- Purpose: separate a small temperature element from a gas stream while passing its heat to the gas, and lose little heat to the mounting.
- Datum: lower face of the sensor body; the part hangs below it.
- Sensor body: socket 3.05 mm across and 2 mm deep, opening at the datum. A 2.3 mm hole continues above it for the leads.
- Inside, at the lower end: a copper core, 2.2 mm across and 9 mm long with a 140° point, put in from above and soldered. The element on it reaches 2 mm above the core.
- A guard closes the space 39 mm below the datum.
- Up to 1 W passes to the gas, at about 15 K over gas temperature.
- Outside pressure 30 bar at proof; dry gas, -40 to 130 °C; wiped with a soft brush.
- 4,500 a year, three in each probe.

Gas tightness and a poor heat path along the length both point to thin stainless steel. The sleeve is turned from 3 mm 316L rod and drilled from one end, so the gas side has no seam.

The 2.3 mm bore leaves 0.05 mm round the core for solder and a wall of 0.35 mm. At 30 bar the hoop stress is 3 x 1.5/0.35 = 13 MPa. The closed end is 1.1 mm thick at its centre, with a drill-point floor that fits the core's tip and a 1 mm outside radius.

The length is 27 mm: 2 mm for the brazed socket and 25 mm in the gas. The core fills the lower 10 mm. The other 14.9 mm is a thermal break of 2.9 mm² section, which conducts at most about 0.05 W to the body at 15 K.

The model, in build123d:

```python
"""Long sleeve, upward from its closed end, which hangs 25 mm below the datum."""

from math import radians, tan
from build123d import *

CUT = Mode.SUBTRACT
POINT = tan(radians(20))  # rise of a 140 degree drill point
PIN_D = 3
PIN_END_R = 1
PIN_L = 27
PIN_BORE = 2.3
CORE_Z = PIN_D / 2 - PIN_BORE / 2 * POINT


def turned(*section, on=Plane.XY, mode=Mode.ADD):
    """Revolves a half section of (radius, height) about the normal of a plane."""
    with BuildSketch(Plane(on.origin, on.x_dir, -on.y_dir)) as half:
        Polygon(*section, align=None)
    revolve(half.sketch, Axis(on.origin, on.z_dir), mode=mode)


def rod(d, start, end, on=Plane.XY, mode=Mode.ADD):
    """A cylinder between two heights on the normal of a plane."""
    with Locations(on.offset((start + end) / 2)):
        Cylinder(d / 2, abs(end - start), mode=mode)


with BuildPart() as pin:
    rod(PIN_D, 0, PIN_L)
    fillet(pin.edges().sort_by(Axis.Z)[0], PIN_END_R)
    turned((0, CORE_Z), (PIN_BORE / 2, PIN_D / 2), (PIN_BORE / 2, PIN_L), (0, PIN_L), mode=CUT)

result = pin.part
```
